The door through which a cat or dog eats from a gravity feeder. It hangs from two hinges, is pushed inward by the nose and must fall shut alone.

Data: the hinge axis, and the middle of the width.

- Hinges 38 wide at ±77. Each moving leaf has two holes for M3, 24 apart, 8.5 below the axis. The leaf's front face, where the door lies, is 2 in front of the axis.
- Opening to cover: 270 wide, from 4 above to 246 below the axis. It is framed at the sides by flanges whose inner faces are 12.4 in front of the axis; these must stop the door from swinging outward.
- Side walls: 298 apart.
- Heaped food comes no nearer to the axis than 246.
- Push at the lower edge: 3 N at most, at 38° open.
- The animal should see the food. Noses, washing, -10 to 40 °C.
- 4,000 a year.

Seeing the food calls for a clear sheet, and falling shut calls for some weight. Laser-cut acrylic 3 thick gives both without a mould.

At 292 wide the door overlaps the flanges by 11 a side and keeps 3 from each wall. It is 240 high and ends 242 below the axis, 4 above the trough and clear of the food. It weighs 292 × 240 × 3 × 1.19 × 10⁻⁶ = 0.25 kg. At 38° that takes 2.45 × 122 / 242 × sin 38° = 0.8 N at the lower edge, so hinge friction has plenty of room and no spring is needed.

The lower corners have a radius of 20, because noses and ears meet them; the upper ones have 3. The holes are 4 for M3 screws. Between the hinges the acrylic grows more than the steel, by about 0.27 over 30 °C, and the holes take that up under washers.

The model, in CadQuery:

```python
"""Flap."""

import cadquery as cq

FLAP_W, FLAP_H, FLAP_T, FLAP_R = 292, 240, 3, 20
FLAP_HOLE = 4
HINGE_X = 77
KNUCKLE_R = 2
LEAF_PITCH = 24
LEAF_HOLE = 8.5
HANDS = (1, -1)  # right, left
LEAF_XS = [h * HINGE_X + k * LEAF_PITCH / 2 for h in HANDS for k in HANDS]

flap = (
    cq.Workplane("XY", origin=(0, -KNUCKLE_R - FLAP_H / 2, KNUCKLE_R))
    .rect(FLAP_W, FLAP_H)
    .extrude(FLAP_T)
    .edges("|Z").edges("<Y").fillet(FLAP_R)
    .edges("|Z").edges(">Y").fillet(3)
    .faces(">Z").workplane(origin=(0, 0, 0))
    .pushPoints([(x, -LEAF_HOLE) for x in LEAF_XS])
    .hole(FLAP_HOLE)
)

result = flap
```
